Through this pane the operator watches a 30 W CO2 laser (10.6 µm) cut labels. It closes an opening 180 mm wide in a 2 mm sheet door, from 12 to 136 mm below the door's top edge, and sits against the inside face.

A latch magnet inside the door begins 97 mm left of the middle, and the door bends 147 mm below its top edge. Only scattered light reaches the pane, never the direct beam; it also meets smoke, wiping and a door that may fall open. The yearly need is 40.

The pane must be clear to the eye and opaque at 10.6 µm, and must not shatter when the door drops. Polycarbonate does all three; ordinary glass would also stop the light but could break over the web.

It is cut from 3 mm sheet on the router, in one pass round the outline with a 6 mm cutter. The size is 190 × 134 mm, which laps the opening by 5 mm on every side. That is enough for a narrow bonded edge, and it leaves 2 mm to the magnet and about 5 mm to the door's bend. Corners have a 4 mm radius, so no sharp point starts a crack or lifts the bond.

There are no holes, since cracks could start at them. The pane is flat and the same either way round. It is no barrier to the direct beam, which would burn through.

The part in CadQuery (millimetres):

```python
"""Window."""

import cadquery as cq

WINDOW_W, WINDOW_S, PANE_T, PANE_LAP = 180, (12, 136), 3, 5

result = (
    cq.Workplane("XY", origin=(0, (WINDOW_S[0] + WINDOW_S[1]) / 2, 0))
    .rect(WINDOW_W + 2 * PANE_LAP, WINDOW_S[1] - WINDOW_S[0] + 2 * PANE_LAP)
    .extrude(PANE_T)
    .edges("|Z")
    .fillet(4)
)
```
